A learner's robot of 165 g drives on two wheels over hard indoor floors and needs tyres that grip.

- The axle is 19.5 mm above the floor, and the robot must stand level.
- The rim, measured from its middle plane, has a 23 mm seat out to 5.0 on either side. Flanges 24.8 mm across follow, from 5.6 to 6.9.
- The tyre is fitted by hand, without glue, and must not slip at a stall torque of 40 mN m.
- A hand may press the wheel down with 20 N for a moment.
- A collar screw 8.5 mm outboard of the middle plane must stay within reach of a key.

Yearly quantity: 20,000.

Grip without glue has to come from stretch, so the tyre is natural rubber moulded smaller than its rim. The beads have a bore of 22.2 on a seat of 23, a stretch of 3.6%. The lips are moulded at 24.2 and lie on the flanges with 2.5%. At stall the seat has to pass 40 / 11.5 = 3.5 N.

The outside is 39, which puts the axle at 19.5. A rounded crown with six grooves, 0.3 deep, meets the floor, and the sides stay within 7.5 of the middle, clear of the key.

It is hollow, with a wall of 2.9, so it is soft and light; how far it sinks under 20 N is to be tested. The hollow needs a loose core in the mould, and the core limits the shape: it is 33.2 across, so the beads must stretch by just under half when the tyre is peeled off. A thinner wall would mean a larger core and more stretch.

The part in CadQuery (millimetres):

```python
"""Tyre."""

import math
import cadquery as cq

WHEEL_D = 39
CROWN_R, CROWN_ANGLE = 9, 40
TYRE_WALL, TYRE_BEAD_T = 2.9, 3  # hollow, with a bead on either side, which stretches by just under half over the mould's core
TYRE_STRETCH, TYRE_GRIP = 0.4, 0.3  # in radius: 3.6% on the seat, and 2.5% on the flanges
GROOVES, GROOVE_STEP, GROOVE_W, GROOVE_DEPTH = 6, 15, 0.6, 0.3  # step in degrees over the crown
RIM_R, RIM_T = 12.4, 6.9  # flange's radius and outer face
SEAT_R, SEAT_T, FLANGE_T = 11.5, 5, 5.6  # channel for the beads


def in_line(count, pitch):
    return [((k - (count - 1) / 2) * pitch, 0) for k in range(count)]


def polar(r, degrees):
    return r * math.cos(math.radians(degrees)), r * math.sin(math.radians(degrees))


CROWN_CENTRE = WHEEL_D / 2 - CROWN_R


def on_crown(r, degrees):
    x, z = polar(r, degrees)
    return CROWN_CENTRE + x, z


def ring(crown_r, bead):
    """Crown, a flank tangent to it on either side, and the bead's points, turned about the axis."""
    shoulder = on_crown(crown_r, CROWN_ANGLE)
    dx, dz = bead[0][0] - shoulder[0], bead[0][1] - shoulder[1]
    tangent = CROWN_ANGLE + 90
    turn = (math.degrees(math.atan2(dz, dx)) % 360 - tangent) / 2
    x, z = polar(math.hypot(dx, dz) / 2 / math.cos(math.radians(turn)), tangent + turn)
    flank = (shoulder[0] + x, shoulder[1] + z)  # middle of the flank's arc
    return (
        cq.Workplane("XZ")
        .moveTo(bead[0][0], -bead[0][1])
        .threePointArc((flank[0], -flank[1]), (shoulder[0], -shoulder[1]))
        .threePointArc((CROWN_CENTRE + crown_r, 0), shoulder)
        .threePointArc(flank, bead[0])
        .polyline(bead[1:] + [(r, -t) for r, t in bead[::-1]], includeCurrent=True)
        .close()
        .revolve(360, (0, 0, 0), (0, 1, 0))
    )


def tyre_room():
    """The air inside the tyre, out to the axis between the beads."""
    bead = [(SEAT_R + 1, TYRE_BEAD_T + 0.6), (SEAT_R - TYRE_STRETCH, TYRE_BEAD_T), (0, TYRE_BEAD_T)]
    return ring(CROWN_R - TYRE_WALL, bead)


bead = [(RIM_R, RIM_T + 0.3), (RIM_R - TYRE_GRIP, RIM_T), (RIM_R - TYRE_GRIP, FLANGE_T), (SEAT_R - TYRE_STRETCH, SEAT_T)]
grooves = (
    cq.Workplane("XZ")
    .pushPoints([on_crown(CROWN_R + GROOVE_W / 2 - GROOVE_DEPTH, a) for a, _ in in_line(GROOVES, GROOVE_STEP)])
    .circle(GROOVE_W / 2)
    .revolve(360, (0, 0, 0), (0, 1, 0))
)

result = ring(CROWN_R, bead).cut(grooves).cut(tyre_room())
```
